Should welding current ever reach the torch holder, this piece keeps it off the robot. It also carries the torch. x = 0 is the face of the robot's bracket, z = 0 the holder's dowel line. The bracket is 20 mm wide and brings two M6 screws at z = 13 and −25, which enter 8 mm, and two 5 mm dowels at z = 2 and −14, which stand out 5 mm. The holder's pad lies at x = 23, is 42 mm wide and runs from z = −21 to 19. It has four M4 threads at y = ±15.5, z = ±12, and two 4 mm dowels at y = ±13, standing out 4 mm. Up to about 100 V, and 13 N m in any direction. A 3 mm cable passes along one side and needs a fixing. 400 a year, near spatter.

The material has to insulate, stay stiff and stand warmth, so I mill phenolic laminate, in three set-ups from a sawn block. No screw may run from one metal to the other. The bracket's M6 screws end in steel inserts, M9 x 1 outside and 10 mm long, which stop 13 mm short of the pad. The M4 screws go the other way, through a 6 mm flange into the holder. Between an insert and the nearest M4 head there are still about 8 mm.

The M6 screws stand 10 mm from the bracket's edges, so 13 N m of sideways tilt pulls 13 / 0.010 / 2 = 650 N on each insert. Over its thread that is 2.3 MPa, which laminate holds; a thread cut straight for M6 would wear with refits.

The web is 20 mm wide like the bracket. A 34 mm rib stiffens it, and two 3 mm lugs on the rib embrace the bracket with 0.2 mm of play on each side; the dowels take the twist first. An M3 thread in the rib's side takes the cable's clip.

The part in CadQuery (millimetres):

```python
"""Insulating spacer. Here x = 90 is the bracket's face, and z = -131 the holder's dowel line."""

import cadquery as cq

X, Y, Z = cq.Vector(1, 0, 0), cq.Vector(0, 1, 0), cq.Vector(0, 0, 1)
DOWEL, DOWEL_PLAY = {3: (8, 5), 4: (10, 6), 5: (12, 7)}, 0.02  # ISO 2338: length and the part of it that is pressed in; play in the other piece
PITCH = {2.5: 0.45, 3: 0.5, 4: 0.7, 5: 0.8, 6: 1}
CLEAR = {2.5: 2.9, 3: 3.4, 4: 4.5, 5: 5.5, 6: 6.6, 8: 9}


def grid_of(xs, ys):
    return [(x, y) for x in xs for y in ys]


FINE = 1
BRACKET_W = 20
BRACKET_X = 90
UPRIGHT_BOLTS = (-118, -156)
UPRIGHT_DOWELS = grid_of((0,), (-129, -145))
PAD_DOWELS = grid_of((-13, 13), (-131,))
INSERT_D, INSERT_L = 9, 10  # steel threads in the spacer
TORCH_X = 144
HOLDER_PAD = 31
PAD_W = 42
PAD_TOP = -112
PAD_LOW = -152
PAD_SCREWS = grid_of((-15.5, 15.5), (-119, -143))
SPACER_FLANGE, SPACER_RIB, SPACER_LUG = 6, (34, 14), 3


def drilled(d, depth, kind, fine):
    """Diameter and depth that the drill leaves."""
    if kind == "tap":
        pitch = fine or PITCH[d]
        return d - pitch, depth + 3.5 * pitch
    return (d - 0.2, depth + 1.5) if kind == "ream" else (d, depth)


def holes(face, spots, d, depth, kind="drill", fine=None):
    """The room that a set of holes takes; threads are plain, at their major diameter."""
    core, deep = drilled(d, depth, kind, fine)
    points = [(0, 0), (d / 2, 0), (d / 2, -depth)]
    if kind in ("tap", "ream"):
        points += [(core / 2, -depth), (core / 2, -deep), (0, -deep - 0.18 * core)]
    else:
        points += [(0, -depth)]
    one = cq.Workplane("XZ").polyline(points).close().revolve(360, (0, 0), (0, 1)).val()
    return cq.Workplane(face).pushPoints(spots).eachpoint(lambda loc: one.moved(loc), True)


def located(face, spots, d):
    """The holes that go over the neighbours' dowels."""
    return holes(face, spots, d + DOWEL_PLAY, DOWEL[d][0] - DOWEL[d][1] + 1, "ream")


def upright(x, out=-X):
    """A face across x, on which places are given as (y, z), or as (-y, z) where it looks toward -x."""
    return cq.Plane((x, 0, 0), Z.cross(out), out)


UPRIGHT_SPOTS = [(0, z) for z in UPRIGHT_BOLTS]
PAD_X, PAD_MIDDLE = TORCH_X - HOLDER_PAD, PAD_DOWELS[0][1]
SPACER_CLIP = cq.Plane((BRACKET_X + 10, SPACER_RIB[0] / 2, PAD_MIDDLE), -X, Y)
WEB_START, WEB_END = BRACKET_X - SPACER_LUG, PAD_X - SPACER_FLANGE

# A web with round ends, and a rib on each side.
rib = (
    cq.Workplane("YZ", origin=(WEB_START, 0, PAD_MIDDLE))
    .rect(*SPACER_RIB)
    .extrude(WEB_END - WEB_START)
    .edges("|X")
    .fillet(2)
)
inner_corners = cq.selectors.BoxSelector(
    (WEB_START, -BRACKET_W / 2 - 0.01, PAD_MIDDLE - SPACER_RIB[1] / 2 - 0.01),
    (WEB_END, BRACKET_W / 2 + 0.01, PAD_MIDDLE + SPACER_RIB[1] / 2 + 0.01),
)
web = (
    cq.Workplane("YZ", origin=(WEB_START, 0, sum(UPRIGHT_BOLTS) / 2))
    .slot2D(UPRIGHT_BOLTS[0] - UPRIGHT_BOLTS[1] + BRACKET_W, BRACKET_W, 90)
    .extrude(WEB_END - WEB_START)
    .union(rib)
    .edges("|X")
    .edges(inner_corners)
    .fillet(3.3)
)

flange = (
    cq.Workplane("YZ", origin=(WEB_END, 0, (PAD_TOP + PAD_LOW) / 2))
    .rect(PAD_W, PAD_TOP - PAD_LOW)
    .extrude(SPACER_FLANGE)
    .edges("|X")
    .fillet(2)
)

# the ribs end in two lugs that take the bracket between them
bracket_room = (
    cq.Workplane("XY")
    .box(2 * SPACER_LUG, BRACKET_W + 0.4, 100, centered=(False, True, True))
    .translate((BRACKET_X - 2 * SPACER_LUG, 0, PAD_MIDDLE))
)

result = (
    web.union(flange)
    .cut(bracket_room)
    .cut(holes(upright(BRACKET_X), UPRIGHT_SPOTS, INSERT_D, INSERT_L + 0.5, "tap", FINE))
    .cut(holes(upright(PAD_X - SPACER_FLANGE), PAD_SCREWS, CLEAR[4], SPACER_FLANGE))
    .cut(located(upright(BRACKET_X), UPRIGHT_DOWELS, 5))
    .cut(located(upright(PAD_X, X), PAD_DOWELS, 4))
    .cut(holes(SPACER_CLIP, [(0, 0)], 3, 5, "tap"))
)
```
